- What it does: gives the screws of a vehicle's 8 mm deck something to hold in, across an outer finger.
- Datum: outer face of the slot wall x = 0, deck underside z = 0.
- Neighbours: the slot wall at x = 0, and a parallel 4 mm wall at x 111 to 115, which may be notched from its top edge. Both carry the deck's weight.
- Deck screws: M6 countersunk, at x 9 and x 115, reaching 8 below the deck's underside. At two of the four places only the outer one is used.
- Load: clamping, plus the push of 1,200 kg braking at 1.5 m/s², 1.8 kN shared by 20 screws.
- The deck comes off for service, so the threads are used again and again.
- Four per vehicle, 1,200 a year.

The outer screw sits right on the face of the second wall, so there is no room for a nut or a tab beside it. A bar that passes through a notch in that wall puts full metal round the screw. I run it 16 past the screw, to a length of 131.

The bar is laser-cut from 10 mm plate in S235, since 24 is no stock width of flat bar, then drilled and tapped; nothing else is needed. Ten millimetres takes the whole 8 of screw with 2 to spare, eight turns of M6 coarse, which suits a deck that is often removed. Braking puts only about 90 N on each screw. The bar is welded to both walls, flush with their tops, so the deck lies on walls and bar together. Both holes are tapped in every piece, and one part serves all four places.

The model, in CadQuery:

```python
"""Finger strap. x counts from the vehicle's middle, so the slot wall's outer face is x = 337; z counts from the bar's underside, so the deck's underside is z = 10."""

import cadquery as cq

PLATE = 5
NECK_X = 452
FORK_X = 230
SLOT_HALF = 102
SLOT_OUT = FORK_X + SLOT_HALF
FINGER_IN = SLOT_OUT + PLATE
STRAP_W, STRAP_T, STRAP_END = 24, 10, 468  # tapped bars under the deck
STRAP_XS = (346, NECK_X)

x0 = FINGER_IN
x1 = STRAP_END
xs = STRAP_XS

strap = (
    cq.Workplane("XY")
    .moveTo((x0 + x1) / 2, 0)
    .rect(x1 - x0, STRAP_W)
    .extrude(STRAP_T)
)

# threads at their major diameter
strap = strap.cut(
    cq.Workplane("XY")
    .pushPoints([(x, 0) for x in xs])
    .circle(6 / 2)
    .extrude(STRAP_T)
)

result = strap
```
